Carry the heat of a drone's video transmitter through the plate it is screwed to and into the air below. Datum: transmitter centre, on the plate's underside, z up, in mm.

- The plate is 2.4 thick and conducts heat poorly.
- Its window is a hexagon with corners (±10.5, 0) and (±5.3, ±5.9), rounded 0.6. The upper edge is bevelled 1.0 at 45°.
- The transmitter is screwed down over the window and must bear on this part before it meets the plate.
- The part goes in from above and must stay in when the transmitter is removed.
- Below the plate is moving air, with the ground 9 mm down when the drone stands.
- Outdoor use, with damp.
- 600 a year, as light as is practical.

The window fixes the plan shape, so the freedom lies in height and fins. Aluminium 6061 conducts well and weighs little. The part comes to about 1.7 g, milled and then anodised against damp.

The head has a 45° underside that rests in the plate's bevel, so it cannot drop through. It stands 0.2 mm above the plate, so the screws press the transmitter against the head, not the plate. Anodising alone is no safe insulation there: solder points on a bare board can bite through it and short. So a soft, insulating thermal pad, 1 mm thick and cut to cover the whole head, is supplied with the part and goes under every bare board. It adds about 0.7 g. The board's solder points are trimmed to 0.5 mm or less. Its screws are 1 mm longer to suit the pad, and are tightened only until the pad is gripped, with lock nuts to hold them there. The neck is 0.1 mm smaller a side than the window, which leaves a bond line for epoxy to hold it in.

Fins hang 2.5 mm below the plate, well clear of the ground. Three grooves, 2.0 mm wide and 3.5 mm deep, leave four fins 1.4 mm thick under a 1.6 mm floor. The grooves run up inside the plate's thickness, which adds cooled surface without a longer part. The cooling itself is to be tested.

The part in CadQuery (millimetres):

```python
"""Heat sink. Bonded into the rear plate from above; the transmitter holds its head in the bevel, and its fins hang in the airflow."""

import cadquery as cq

PLATE_T = 2.4
LEAD_IN = 0.3
SINK_WINDOW = [(10.5, 0), (5.3, 5.9), (-5.3, 5.9), (-10.5, 0)]
SINK_CORNER_R = 0.6
SINK_SEAT = 1.0  # the window's upper edge is bevelled at 45 degrees, and the head lies in the bevel
SINK_PLAY = 0.1  # a side, the bond line round the neck
SINK_PROUD = 0.2  # so that the transmitter bears on it, a bare board through a 1 mm insulating pad
GROOVE_COUNT, GROOVE_PITCH, GROOVE_W, GROOVE_DEPTH = 3, 3.4, 2.0, 3.5
FIN_H = 2.5  # below the plate


def whole(half):
    """The corners of a symmetric outline, from its left half."""
    return [*half, *[(x, -y) for x, y in reversed(half) if y != 0]]


part = (
    cq.Workplane("XY", origin=(0, 0, PLATE_T + SINK_PROUD))
    .polyline(whole(SINK_WINDOW))
    .close()
    .offset2D(SINK_SEAT, "intersection")
    .extrude(-(SINK_PROUD + SINK_SEAT + SINK_PLAY))
    .edges("|Z")
    .fillet(SINK_CORNER_R + SINK_SEAT)
    .faces("<Z")
    .edges()
    .chamfer(SINK_SEAT + SINK_PLAY)
)
part = (
    part.faces("<Z")
    .wires()
    .toPending()
    .extrude(-(FIN_H + PLATE_T - SINK_SEAT - SINK_PLAY))
    .faces("<Z")
    .edges()
    .chamfer(LEAD_IN)
)

grooves = (
    cq.Workplane("XY", origin=(0, 0, -FIN_H))
    .rarray(1, GROOVE_PITCH, 1, GROOVE_COUNT)
    .rect(2 * SINK_WINDOW[0][0], GROOVE_W)
    .extrude(GROOVE_DEPTH)
)

result = part.cut(grooves)
```
